A saw's riving knife, 2.5 mm thick, has an upright slot 8.4 mm wide, so that it can be set in height or lifted out. Behind it stands a steel block with a face 30 mm wide and 50 mm high. Two M8 bolts pass through knife and block, on the block's centre line, 10 and 40 mm above its lower edge.

We need the piece that lies between the bolt heads and the knife. The bolts are tightened to about 10 kN each. From the knife's face there are 12 mm of room to a cover, and the bolt heads take 5.3 mm of it. Chips and dust fly past. 300 a year.

Bolt heads of 13 mm would bear directly on the edges of an 8.4 mm slot and mark the thin knife, so a plate has to spread their force.

I give it the same 30 × 50 mm outline as the block. The knife is then gripped between two equal faces, and the pressure does not bend it over an edge.

At 5 mm thick, plate and bolt heads together take 10.3 of the 12 mm. A thinner plate would dish more over the slot.

It is laser cut from S235 and zinc plated, since paint would creep under the clamping force. The two 9 mm holes are 30 mm apart, 10 mm from the lower and upper edges.

The part in CadQuery (millimetres):

```python
"""Knife plate.

y and z count from the axis of the saw's arbor, so the lower edge lies at z = -20; the face at x = 0 bears on the knife.
"""

import cadquery as cq

KNIFE_Y = 184
KNIFE_BOLTS = (-10, 20)

result = (
    cq.Workplane("YZ", origin=(-5, 0, 0))
    .center(KNIFE_Y, sum(KNIFE_BOLTS) / 2)
    .rect(30, KNIFE_BOLTS[1] - KNIFE_BOLTS[0] + 20)
    .extrude(5)
    .cut(
        cq.Workplane("YZ", origin=(-5, 0, 0))
        .pushPoints([(KNIFE_Y, z) for z in KNIFE_BOLTS])
        .circle(9 / 2)
        .extrude(5)
    )
)
```
